- Load hook of a toy crane, worked by children of eight and over.
- It hangs from a 2 mm cord that a child threads through it and knots above it. Datum: the centre of that hanging point.
- Payload 50 g, or 0.5 N. Loads come with a cord loop or ring up to 3 mm thick.
- The load should hang straight below the datum, so that the hook stays plumb.
- It must look like a crane hook from across a table and be easy for small fingers to hold.
- The boom's cord hole is 43 mm above the datum. Below it, keep within 40 mm so that the load clears the ship's side.
- Indoors, 20,000 a year.

Half a newton asks little of any material, so handling and looks set the size. The hook is a flat outline laser-cut from 3 mm plywood, 16 mm wide and 36.5 mm high, large enough to hold between two fingers.

The eye is 5.5 mm, which makes a 2 mm cord easy to thread. The bowl is a 16 mm disc with a 7.5 mm throat centred 24 mm straight below the eye, so a load settles under the cord and the hook hangs plumb. Its seat is 27.75 mm below the eye.

The mouth opens on one side, a little under 4 mm wide: a 3 mm loop slips in, and the rounded tip keeps it there.

The bowl's rim is 4.25 mm wide. With the load about 6 mm from the middle of the rim, bending is 3 N mm on 9 mm³, or 0.3 MPa. The thinnest wood, 1.75 mm, is above the eye.

The model, in build123d:

```python
"""Hook."""

from math import cos, radians, sin
from build123d import *

PLY = 3  # birch plywood
HOOK_W = 16
HOOK_EYE_D = 5.5
HOOK_HEAD = 4.5
HOOK_WAIST = -6.5
HOOK_BOWL = -24
HOOK_THROAT_D = 7.5


def polar(length, angle):
    return Vector(length * cos(radians(angle)), length * sin(radians(angle)))


class Outline(BaseSketchObject):
    """A polygon through corners (x, y), or (x, y, radius) where they are rounded."""

    def __init__(self, *corners):
        with BuildSketch() as shape:
            with BuildLine():
                FilletPolyline(*[c[:2] for c in corners], radius=[c[2] if len(c) > 2 else 0 for c in corners], close=True)
            make_face()
        face = shape.face()
        super().__init__(face if face.normal_at().Z > 0 else -face)


def hole(d):
    Circle(d / 2, mode=Mode.SUBTRACT)


r, throat = HOOK_W / 2, HOOK_THROAT_D / 2
tip, heel = Vector(0, HOOK_BOWL) + polar((r + throat) / 2, 190), Vector(0, HOOK_BOWL) + polar(r, 68)
with BuildPart() as part:
    with BuildSketch():
        with Locations((0, HOOK_BOWL)):
            Circle(r)
            Polygon((0, 0), polar(2 * r, 115), polar(2 * r, 190), align=None, mode=Mode.SUBTRACT)  # the mouth
        with Locations(tip):
            Circle((r - throat) / 2)
        Outline((-r, HOOK_HEAD), (-r, HOOK_WAIST), (-1.5, HOOK_BOWL + throat - 1), (heel.X, heel.Y), (r, HOOK_WAIST), (r, HOOK_HEAD))
        with Locations((0, HOOK_BOWL)):
            hole(HOOK_THROAT_D)
        hole(HOOK_EYE_D)
    extrude(amount=PLY)

result = part.part
```
